This is the base of a sealed, vehicle-mounted equipment box. The whole box, up to 90 kg, stands on it. 60 a year.

Datum: middle of the underside, x right, y rear, z up.

- Inner faces of the walls: x ±334, y ±317.
- Front and rear walls bring 14 M3 screws each, at 50 mm pitch, z 4. Side walls bring 14 M4 each, at 46.2 mm pitch, z 4. They reach 8 mm past the inner faces.
- Vehicle bolts: M10 at (±280, ±220), into sealed blind press nuts with a knurled shank 16 mm across and 8 mm long.
- M16 x 1.5 drain valves at (±300, ±290); they open beside the vehicle's mounting rails.
- Travel-lock eye above: two M8 from below at x 10, y -198.4 and -154.4; about 2 kN in the floor's plane.
- Air cooler above: four M4 from below at x -78 and 38, y 224 and 300; it gives off about 125 W downwards.
- Shocks of 10 g; IP67; nothing may stand out below.
- The seams with the walls, and every screw through the floor or the walls, are bedded on polysulphide sealant, which is not drawn.

The edge threads and the press nuts settle the thickness. At 8 mm, an M4 thread in the middle of the edge keeps 2 mm of metal above and below, and the nut's shank is fully held.

Aluminium 6061-T6 spreads the cooler's 125 W and keeps the plate to 66.8 x 63.4 x 0.8 cm x 2.7 g/cm³ = 9.1 kg. Steel would weigh 27 kg.

The outline is a plain rectangle, so it is laser-cut from plate with no tooling. Threads, small holes and countersinks follow in a jig, and the plate is anodised.

The M8 and M4 screws come from below in countersinks, which keeps the underside flat on the vehicle. The M8 countersink is 5 mm deep and leaves 3 mm under the head. The nut holes are cut undersize and reamed to 15.98 mm, a press fit for the shank; a laser cut, good to about 0.1 mm, would leave some nuts loose.

The model, in CadQuery:

```python
"""Floor."""

import math
import cadquery as cq

SIDES = (1, -1)
PITCH = {3: 0.5, 4: 0.7}
CLEARANCE = {4: 4.5, 8: 9}
SUNK_HEAD = 2.24  # across, in thread diameters
PRESS = 0.02
WIDTH = 680
DEPTH = 650
END_WALL, SIDE_WALL, FLOOR = 8, 6, 8
IN_X, IN_Y = WIDTH / 2 - SIDE_WALL, DEPTH / 2 - END_WALL
MOUNT_NUTS = [(x * 280, y * 220) for x in SIDES for y in SIDES]  # M10, to the vehicle
DRAINS, DRAIN = [(x * 300, y * 290) for x in SIDES for y in SIDES], 16  # one lies low at any tilt; they open beside the vehicle's mounting rails
AXIS_Y = -176  # of the carrier, a housing on the box's swing arm that holds the travel lock's bolt
PITCH_Y, PITCH_Z = -182, 417
ARM, ARM_ANGLE, SWING_TRAVEL = 150, 62, 145
SWING_Y, SWING_Z = PITCH_Y - ARM * math.cos(math.radians(ARM_ANGLE)), PITCH_Z - ARM * math.sin(math.radians(ARM_ANGLE))
CARRIER_TOP = 464
LOCK_AT = (2, 116, -30)
LOCK_EYE = (15, 11, 32)
LOCK_PLAY = 0.5
COOLER, COOLER_AT = (130, 90, 55), (-20, 262)  # the air cooler's size, and x and y of its middle
STOWED = {"swing": -SWING_TRAVEL, "pitch": 75}  # the pose in which the box travels, with the carrier bolted to the eye


def turned(y, z, pivot_y, pivot_z, angle):
    """The point (y, z), turned about a pivot that runs along x."""
    c, s = math.cos(math.radians(angle)), math.sin(math.radians(angle))
    dy, dz = y - pivot_y, z - pivot_z
    return pivot_y + dy * c - dz * s, pivot_z + dy * s + dz * c


def tapped_depth(d, long):
    """Threads are drilled past the screws' tips."""
    return long + round(3.5 * PITCH[d], 1)


# The eye meets the travel lock on the stowed carrier
EYE_X = LOCK_AT[0] + LOCK_PLAY
EYE_Y, EYE_Z = turned(AXIS_Y + LOCK_AT[1], CARRIER_TOP + LOCK_AT[2], PITCH_Y, PITCH_Z, STOWED["pitch"])
EYE_Y, EYE_Z = turned(EYE_Y, EYE_Z, SWING_Y, SWING_Z, STOWED["swing"])

EYE_SCREWS = [(EYE_X + LOCK_EYE[0] / 2, EYE_Y + y * 22) for y in SIDES]  # M8
COOLER_SCREWS = [
    (COOLER_AT[0] + x * (COOLER[0] - 14) / 2, COOLER_AT[1] + y * (COOLER[1] - 14) / 2)
    for x in SIDES
    for y in SIDES
]  # M4

# Tapped holes in the edges, M3 at the ends and M4 at the sides
end_holes = (
    cq.Workplane("XZ", origin=(0, -DEPTH / 2, FLOOR / 2))
    .rarray(50, 1, 14, 1)
    .circle(3 / 2)
    .extrude(-tapped_depth(3, 16))
)
side_holes = (
    cq.Workplane("YZ", origin=(WIDTH / 2, 0, FLOOR / 2))
    .rarray(46.2, 1, 14, 1)
    .circle(4 / 2)
    .extrude(-tapped_depth(4, 14))
)

floor = (
    cq.Workplane("XY")
    .box(2 * IN_X, 2 * IN_Y, FLOOR, centered=(True, True, False))
    .faces(">Z")
    .workplane(origin=(0, 0, 0))
    .pushPoints(MOUNT_NUTS)
    .hole(16 - PRESS)
    .faces(">Z")
    .workplane(origin=(0, 0, 0))
    .pushPoints(DRAINS)
    .hole(DRAIN)
)

for holes in (end_holes, side_holes):
    floor = floor.cut(holes).cut(holes.rotate((0, 0, 0), (0, 0, 1), 180))

# Countersunk from below, where the workplane's y points to -Y
underside = cq.Workplane(cq.Plane(origin=(0, 0, 0), xDir=(1, 0, 0), normal=(0, 0, -1)))
for d, places in ((8, EYE_SCREWS), (4, COOLER_SCREWS)):
    floor = (
        floor.copyWorkplane(underside)
        .pushPoints([(x, -y) for x, y in places])
        .cskHole(CLEARANCE[d], SUNK_HEAD * d, 90)
    )

result = floor
```
